Under the top deck of a toy robot, two tabs hang down from the motor cradle above. One part has to lock both, so that the cradle cannot lift off, and must come out again for repair.

- Datum: outer face of the right tab, measuring to the left, in mm.
- The tabs are 4 thick with 18.8 between them, so the far face is at 26.8.
- Each has an opening 10 wide, directly under the deck, narrowed by ribs from 2.6 to 2.3 high.
- The part goes in from the right before the deck is fitted. Afterwards 9.8 is free beyond each outer face, up to the nuts of the wheel motors.
- A side knock on the fork pulls one tab up with 51 N.
- A child fits it by hand, without glue.
- Indoor use; 10,000 a year.

A flat key suits the openings: 2.5 mm plywood, laser-cut, gripped by the ribs with 0.2 mm of squeeze.

The shank is 10 mm wide and 30.8 mm long. It fills both tabs and stands 4 mm out of the far one, so the full section bears there even if the key is not quite home. The tip's corners are cut back 0.4 mm to find the second opening.

A head, 16 mm wide and 4 mm long, stops against the right tab and gives fingers something to pull. Both ends project 4 mm, inside the 9.8 mm that is free.

The pull shears the key on both sides of a tab: 51 N / (2 x 10 x 2.5) = 1 MPa. The deck lies directly on the key, so it hardly bends.

The model, in FreeCAD:

```python
"""Cradle key. Origin on its head's shoulder, at the right tab's outer face; left is -x. It passes through both sides' tabs and holds the cradle down on the deck."""

import FreeCAD as App
import Part
from FreeCAD import Vector

THIN = 2.5                  # birch modelling ply, the key's sheet
THICK = 4                   # each of the cradle's tabs
LEAD_IN = 0.4               # on the corners of the shank's tip
BOX_W = 18.8
KEY_W = 10
KEY_END = 4
KEY_HEAD = 16

w = KEY_W / 2
h = KEY_HEAD / 2
length = BOX_W + 2 * THICK + KEY_END

corners = [(0, -h), (KEY_END, -h), (KEY_END, h), (0, h),
           (0, w), (LEAD_IN - length, w), (-length, w - LEAD_IN),
           (-length, LEAD_IN - w), (LEAD_IN - length, -w), (0, -w)]
outline = Part.makePolygon([Vector(x, y, 0) for x, y in corners + corners[:1]])
key = Part.Face(outline).extrude(Vector(0, 0, THIN))

result = key
Part.show(result)
```
